Please design the planet gear for the output stage of a small servo gearbox. Three of them share the load between a central sun and a fixed ring. The sun has 24 teeth, the ring 72, both module 0.7 and 20 degrees, straight. The planet's axis lies 16.8 mm from the gearbox axis. The sun's teeth are already 0.025 mm thinner than nominal.

Each planet turns on a needle cage 6 × 9 × 10 that has no outer ring of its own. The thrust washers on either side stand 10.2 mm apart. At peak torque each mesh carries 80 N and the pin 161 N; the planet turns at up to 1,075 rpm on its pin. The gearbox is greased for life and is meshed by hand, without a view of the teeth. We need 9,000 a year.

Ring and sun settle the tooth count: (72 − 24) / 2 = 24. The width is 10 mm, which covers the needles and leaves 0.1 mm to each washer.

The cage has no outer ring, so the 9 mm bore is the race. It has to be hard and ground, while the teeth need a tough core. Case-hardened 16MnCr5 gives both: the blank is turned, hobbed, hardened, and then ground in the bore. Between the bore and the 15.05 mm root circle there is 3 mm of steel.

Tooth bending is low: 80 N / (10 × 0.7 × 0.34) is about 34 MPa. The teeth are 0.025 mm thinner than nominal for running play. Their tips are chamfered by 0.5 mm at both ends, so that they find the mesh when the gearbox is closed blind. Chamfers of 0.3 mm on the bore lead the needle cage in.

CAD program (build123d, mm):

```python
"""Output planet."""

import math
from build123d import *

LEAD = 0.3  # lead-in chamfer
MODULE, PRESSURE_ANGLE, BACKLASH, TOOTH_LEAD = 0.7, 20, 0.025, 0.5
RING_TEETH = 72
WASHER_T = 0.2
END_PLAY = 0.1


class Stage:
    """The sizes of one planetary stage; y is the carrier's face."""

    def __init__(self, sun, width, y, carrier_t, race_d, pin_d, press, bore, plate_bore):
        self.sun, self.width, self.y, self.carrier_t = sun, width, y, carrier_t
        self.race_d, self.pin_d, self.press, self.bore, self.plate_bore = race_d, pin_d, press, bore, plate_bore
        self.planet = (RING_TEETH - sun) // 2
        self.orbit = MODULE * (sun + self.planet) / 2
        self.ratio = 1 + RING_TEETH / sun
        self.span = width + 2 * (WASHER_T + END_PLAY)
        self.planet_y = y + WASHER_T + END_PLAY


OUTPUT = Stage(sun=24, width=10, y=25.5, carrier_t=5, race_d=6, pin_d=5, press=0.025, bore=9, plate_bore=20)


def polar(radius, angle):
    return radius * math.cos(math.radians(angle)), radius * math.sin(math.radians(angle))


def contour(steps):
    """The (radius, z) corners of a turned section given as (diameter, z); a third number chamfers that corner."""
    corners = [Vector(s[0] / 2, s[1]) for s in steps]
    points = []
    for k, (step, here) in enumerate(zip(steps, corners)):
        beside = (corners[k - 1], corners[(k + 1) % len(corners)])
        points += [here + (other - here).normalized() * step[2] for other in beside] if len(step) > 2 else [here]
    return [(p.X, p.Y) for p in points]


def half_section(steps):
    with BuildSketch(Plane.XZ) as section:
        with BuildLine():
            Polyline(contour(steps), close=True)
        make_face()
    return section.sketch


def tip_d(teeth):
    return MODULE * (teeth + 2)


def flank_angle(teeth, radius, thicker):
    """Half the angle that an involute tooth takes up at this radius."""
    pitch_r, alpha = MODULE * teeth / 2, math.radians(PRESSURE_ANGLE)
    here = math.acos(min(1, pitch_r * math.cos(alpha) / radius))
    return math.degrees((math.pi * MODULE / 2 + thicker) / (2 * pitch_r) + math.tan(alpha) - alpha - math.tan(here) + here)


def toothed(teeth, root, tip, thicker):
    """An outline with involute teeth, the first of them on +x."""
    start = max(root, MODULE * teeth / 2 * math.cos(math.radians(PRESSURE_ANGLE)))
    radii = [start + (tip - start) * share for share in (0, 0.15, 0.4, 0.7, 1)]
    step = 360 / teeth

    def on(radius, side, turn=0):
        return polar(radius, turn + side * flank_angle(teeth, radius, thicker))

    with BuildLine() as tooth:
        for side in (-1, 1):
            Spline([on(r, side) for r in radii])
            if start > root:
                Line(on(root, side), on(start, side))
        ThreePointArc(on(tip, -1), on(tip, 0), on(tip, 1))
        ThreePointArc(on(root, 1), on(root, 0, step / 2), on(root, -1, step))
    with BuildSketch() as outline:
        make_face([edge.rotate(Axis.Z, k * step) for k in range(teeth) for edge in tooth.edges()])
    return outline.sketch


def spur(teeth):
    return toothed(teeth, MODULE * (teeth / 2 - 1.25), tip_d(teeth) / 2, -BACKLASH)


def gear_rim(teeth, width):
    """The teeth, chamfered at both ends so that they find their mesh."""
    over = 0.5
    blank = [(0, 0), (tip_d(teeth) + 2 * over, 0, TOOTH_LEAD + over), (tip_d(teeth) + 2 * over, width, TOOTH_LEAD + over), (0, width)]
    with BuildPart() as rim:
        extrude(spur(teeth), width, dir=(0, 0, 1))
        revolve(half_section(blank), Axis.Z, mode=Mode.INTERSECT)
    return rim.part


teeth = OUTPUT.planet
width = OUTPUT.width
bore = OUTPUT.bore

with BuildPart() as gear:
    add(gear_rim(teeth, width))
    Hole(bore / 2)
    chamfer(gear.edges().filter_by(GeomType.CIRCLE).sort_by(SortBy.RADIUS)[:2], LEAD)

result = gear.part
```
